The bell of a fishing bite alarm needs a lug by which to hang it. It goes on the neck of the bell's rear shell: 0.3 mm steel sheet, flat on top for 2.4 mm, with a slot 1.7 by 1.1 mm. Inside, the neck is 2.8 mm wide at the top. The bell is still open when the lug is fitted.

The other neighbour is a rivet, square to the bell's axis. Its shank swells to 1.7 mm, its 2.2 mm shoulder bears on one face of the lug, and a tail rolled to 2.4 mm on the other. The rivet is fast in the lug, and a wire loop turns on its shoulder. Its head, 3.8 mm across, sits close above the neck and must not touch it.

A 6.5 N tug and constant shaking go through the lug, and it may neither turn in the neck nor rattle. There is no soldering or welding. 250,000 a year, out in the rain.

The slot isn't round, so a flat tenon in it can't turn. That makes the lug a simple blank from 1 mm DC01 strip: pierced, blanked and zinc-plated, with no bending.

Its foot is 2.8 mm wide, and its shoulders stand on the neck either side of the slot. The tenon goes through and is upset inside to a round head, 2.4 mm across and 0.45 mm thick. The slot measures 2.0 mm from corner to corner, so the head covers it all round, and it still fits inside the neck. Upsetting also swells the tenon to fill the slot, which stops any rattle.

The rivet hole sits 2.2 mm above the neck, leaving 0.3 mm under the rivet's head. The lug is 3.8 mm wide there, so just over 1 mm of metal surrounds the 1.7 mm hole. That is one thickness, enough to pierce cleanly and to stand the swelling shank.

The model, in CadQuery:

```python
"""Eye, with its tenon upset to a round head inside the neck.

Origin in the middle of the bell's seam, 12.1 mm below the top of the neck; z points from there to the eye.
"""

import cadquery as cq

SHELL_T = 0.3
NECK_TOP = 12.1
EYE_T, EYE_R, EYE_Z, EYE_FOOT = 1, 1.9, 14.3, 2.8
TENON_W, TENON_HEAD_D, TENON_HEAD_H = 1.6, 2.4, 0.45
EYE_HOLE_L, EYE_HOLE_W = TENON_W + 0.1, EYE_T + 0.1  # slot in the neck, which the upset tenon fills
RIVET_HOLE_D = 1.7
SMALL_R = 0.3  # corners of cut edges
EYE = [(NECK_TOP, EYE_FOOT / 2, SMALL_R), (EYE_Z - EYE_R / 2, EYE_R, EYE_R), (EYE_Z + EYE_R, EYE_R, EYE_R - 0.1)]


def both_sides(half):
    """Half an outline, closed by its mirror image across x."""
    return [(x, -y) for x, y, _ in half] + [(x, y) for x, y, _ in half[::-1]]


eye = cq.Workplane("ZY").polyline(both_sides(EYE)).close().extrude(EYE_T / 2, both=True)
for z, y, radius in EYE:
    corners = cq.selectors.BoxSelector((-EYE_T, -y - 0.01, z - 0.01), (EYE_T, y + 0.01, z + 0.01))
    eye = eye.edges("|X").edges(corners).fillet(radius)

rivet_hole = cq.Workplane("ZY").center(EYE_Z, 0).circle(RIVET_HOLE_D / 2).extrude(EYE_T, both=True)
tenon = cq.Workplane("XY", origin=(0, 0, NECK_TOP)).rect(EYE_HOLE_W, EYE_HOLE_L).extrude(-SHELL_T)
head = (
    cq.Workplane("XY", origin=(0, 0, NECK_TOP - SHELL_T))
    .circle(TENON_HEAD_D / 2)
    .extrude(-TENON_HEAD_H)
    .faces("<Z")
    .edges()
    .fillet(SMALL_R)
)

result = eye.cut(rivet_hole).union(tenon).union(head)
```
